- Front and control panel of a mixer's drive housing; 3,000 a year, IP21, ethanol-wiped.
- Datum: pivot axis; x outward, y across, z along the shaft.
- Housing: 167 mm wide, end faces at z -40.5 and 94.5, their edges rising 36 degrees from (29, -83.5) to (99, 12.6), then level; side walls up to x 31.5 (near) and x 104 (far). A 2 mm foam strip on the z 94.5 face needs a third of squeeze.
- M3 side screws: x 26.5 (near), x 99 (far), z -23 and 77.
- Stand cheeks: 88.8 mm either side.
- Panel on the slope (u right, v up from (46.4, -86.8, 27)): film 94 × 88 mm centred at (0, 70.5); display, 43 × 16 mm window, (-10.5, 84); 3 mm lamps (-31.5, 64.5) and (-31.5, 54); 9 mm key (6, 61.5); mains switch, 19.4 × 13 mm cut-out, (-21.5, 39); encoder, 7 mm bush, (24.5, 38.5).
- Circuit board 9.6 mm under the film, with 2.9 mm screws at (-42, 58), (-42, 104), (42, 104), (41, 27), (19, 68).

So many seats on one face call for a moulding, and a mains switch in it calls for flame-retardant ABS. The general wall is 2.5 mm, with 1 degree of draft, and 0.6 on the inner faces of the two side skirts.

- At 173 mm wide it clears each cheek by 2.3 mm. The side screws are countersunk to keep that room, and their holes are drilled after moulding.
- The end lips stand about 1.3 mm off the housing's end faces, which squeezes the 2 mm foam by a third.
- The film lies in a recess 0.5 mm deep, so its edge isn't rubbed up by wiping.
- The key's hole is 14 mm, which lets the film flex round the 9 mm cap.
- A collar 4 mm high round the encoder turns drips away.
- Behind the switch the wall is thinned to 1.8 mm for its snaps, and a 12 mm rib parts it from the board.
- Five bosses, 7.1 mm high with 2.3 mm pilot holes, carry the board.

The model, in build123d:

```python
"""Cover."""

from math import cos, radians, sin, tan
from build123d import *

M3_CLEAR = 3.4
BODY_W = 167
BODY_Z0 = -39
BODY_Z1 = 93
BODY_MID = (BODY_Z0 + BODY_Z1) / 2
WALL_TOP = {-1: 31.5, 1: 104}
SIDE_SCREWS = [(WALL_TOP[s] - 5, s, BODY_MID + z) for s in (-1, 1) for z in (-50, 50)]  # x, side, z
COVER_L, COVER_W, WALL = 143, 173, 2.5
CROWN_L, CROWN_H, BEVEL_H, LIP_H = 116, 7, 18, 26
EDGE_R, SKIRT_R, INSIDE_R = 3, 2, 0.8
FRONT_X, TOP_X, SLOPE = 46, 118, 36  # the crown's edges at the near side and on top
CREASE_Y = -COVER_W / 2 + (TOP_X - FRONT_X) / tan(radians(SLOPE))
DRAFT_OUT, DRAFT_IN, SKIRT_PLAY = 1, 0.6, 0.4
COVER_FACE, SINK_D = COVER_W / 2 - 0.05, 5.9  # at the side screws
FLOOR_Y0, FLOOR_Y1, SCOOP_LOW, SCOOP_HIGH = 25, 116, 27, 45
OVERLAY = (94, 88)
OVERLAY_Y = 70.5
OVERLAY_R = 3
RECESS = 0.5
WINDOW_AT, WINDOW = (-10.5, 84), (43, 16)
LAMPS_AT = [(-31.5, 64.5), (-31.5, 54)]
LAMP_HOLE = 4
KEY_AT = (6, 61.5)
KEY_HOLE = 14
ROCKER_AT = (-21.5, 39)
ROCKER_CUT = (19.4, 13)
ROCKER_WALL = 1.8
BARRIER_Y, BARRIER = 48.3, (28, 1.5, 12)  # between the mains switch and the board
DIAL_AT = (24.5, 38.5)
DIAL_HOLE = 7.8
COLLAR_D = 11
COLLAR_H = 4
BOARD_Z = -9.6
BOSSES, BOSS_D, BOSS_PILOT = [(-42, 58), (-42, 104), (42, 104), (41, 27), (19, 68)], 6.4, 2.3
LOW = (Align.CENTER, Align.CENTER, Align.MIN)
PANEL = Plane((FRONT_X, -COVER_W / 2, BODY_MID), x_dir=(0, 0, -1), z_dir=(cos(radians(SLOPE)), -sin(radians(SLOPE)), 0)).offset(1 - RECESS)


def side(s, x=0, z=0, y=BODY_W / 2):
    """A plane that looks out of the near (-1) or far (1) side of the housing."""
    return Plane((x, s * y, z), x_dir=(1, 0, 0), z_dir=(0, s, 0))


def cover_body(inside=False, below=0):
    """The cover's outer shape, or the room in it; both are drawn down by below past the rim."""
    wall = WALL + 0.1 if inside else 0
    end, lean = COVER_L / 2, tan(radians(DRAFT_OUT))
    with BuildSketch() as crown:  # x along the housing, y up from the crown's edges
        with BuildLine():
            foot = LIP_H + below + wall
            half = [(CROWN_L / 2, 0), (end - (LIP_H - BEVEL_H) * lean, -BEVEL_H), (end + (foot - LIP_H) * lean, -foot)]
            Polyline(*half, *[(-x, y) for x, y in half[::-1]])
            ThreePointArc((-CROWN_L / 2, 0), (0, CROWN_H), (CROWN_L / 2, 0))
        make_face()
        if inside:
            offset(amount=-wall, kind=Kind.INTERSECTION)
        fillet([v for v in crown.vertices() if v.Y > 1 - LIP_H], 1.5 if inside else EDGE_R)
    over = 3
    rise = lambda y: FRONT_X + (min(y, CREASE_Y) + COVER_W / 2) * tan(radians(SLOPE))
    width, draft = (BODY_W / 2 + SKIRT_PLAY, DRAFT_IN) if inside else (COVER_W / 2, DRAFT_OUT)
    with BuildPart() as body:
        for y in (-COVER_W / 2 - over, CREASE_Y + inside, COVER_W / 2 + over):
            with BuildSketch(Plane((rise(y) - 0.4 * (inside and y < 0), y, BODY_MID), x_dir=(0, 0, 1), z_dir=(0, 1, 0))):
                add(crown.sketch)
        loft(ruled=True)
        with BuildSketch():  # the two skirts, drafted from their rims
            Polygon(*[(x, s * (width - (x - rim + LIP_H) * tan(radians(draft))))
                      for s, rim, xs in ((-1, FRONT_X, (-200, 200)), (1, TOP_X, (200, -200))) for x in xs], align=None)
        extrude(amount=2 * COVER_L, both=True, mode=Mode.INTERSECT)
        for i in (0, -1) if inside else (0,):  # the far edge outside is the mould's parting, and stays sharp
            fillet(body.faces().sort_by(Axis.Y)[i].edges().sort_by(Axis.X)[1:], INSIDE_R if inside else SKIRT_R)
        with BuildSketch(Plane(PANEL.origin, x_dir=PANEL.y_dir, z_dir=PANEL.x_dir)):  # the sunk panel, with a scoop below and above
            y0, y1 = FLOOR_Y0 - wall * tan(radians(SCOOP_LOW / 2)), FLOOR_Y1 + wall * tan(radians(SCOOP_HIGH / 2))
            z, h = -WALL if inside else RECESS, 10
            Polygon((y0, z), (y1, z), (y1 + h / tan(radians(SCOOP_HIGH)), z + h), (y0 - h / tan(radians(SCOOP_LOW)), z + h), align=None)
        extrude(amount=COVER_L, both=True, mode=Mode.SUBTRACT)
        if not inside:
            with BuildSketch(PANEL), Locations((0, OVERLAY_Y)):  # the overlay's recess
                RectangleRounded(OVERLAY[0] + 0.6, OVERLAY[1] + 0.6, OVERLAY_R + 0.3)
            extrude(amount=RECESS, mode=Mode.SUBTRACT)
            with Locations(PANEL), Locations(DIAL_AT):
                Cone(COLLAR_D / 2, COLLAR_D / 2 - 0.2, COLLAR_H, align=LOW)
    return body.part


def boss():
    high = -BOARD_Z - WALL
    with BuildPart() as post:
        Cone(BOSS_D / 2 - 0.15, BOSS_D / 2, high, align=LOW)
        with Locations((0, 0, high)):
            Cylinder(BOSS_D / 2 + INSIDE_R + 0.2, 1, align=LOW)
        fillet(post.edges().group_by(Axis.Z)[2].sort_by(SortBy.RADIUS)[0], INSIDE_R)
    return post.part


def cover_moulding():
    outer, room = cover_body(), cover_body(inside=True, below=5)
    with BuildPart() as cover:
        add(outer)
        add(room, mode=Mode.SUBTRACT)
        with BuildSketch(PANEL):
            with Locations(WINDOW_AT):
                Rectangle(*WINDOW)
            with Locations(ROCKER_AT):
                Rectangle(*ROCKER_CUT)
            with Locations(*LAMPS_AT):
                Circle(LAMP_HOLE / 2)
            with Locations(KEY_AT):
                Circle(KEY_HOLE / 2)
        extrude(amount=-WALL, mode=Mode.SUBTRACT)
        with Locations(PANEL.offset(-WALL)), Locations(DIAL_AT):
            Cone(DIAL_HOLE / 2 + 0.3, DIAL_HOLE / 2, WALL + COLLAR_H, align=LOW, mode=Mode.SUBTRACT)
        with BuildSketch(PANEL.offset(-WALL)), Locations((ROCKER_AT[0], BARRIER_Y)):
            Rectangle(*BARRIER[:2])
        extrude(amount=-BARRIER[2], taper=1)
        with BuildSketch(PANEL.offset(-WALL)), Locations(ROCKER_AT):  # thinner for the switch's snaps
            RectangleRounded(ROCKER_CUT[0] + 5, ROCKER_CUT[1] + 2, 1)
        extrude(amount=WALL - ROCKER_WALL, mode=Mode.SUBTRACT)
        with Locations(PANEL.offset(BOARD_Z)), Locations(*BOSSES):
            add(boss())
            Cylinder(BOSS_PILOT / 2, -BOARD_Z - WALL + 0.4, align=LOW, mode=Mode.SUBTRACT)
    return cover.part


moulding = cover_moulding()
with BuildPart() as cover:
    add(moulding)
    with Locations(*[side(s, x, z, COVER_FACE) for x, s, z in SIDE_SCREWS]):
        CounterSinkHole(M3_CLEAR / 2, SINK_D / 2, WALL + 0.5, 90)

result = cover.part
```
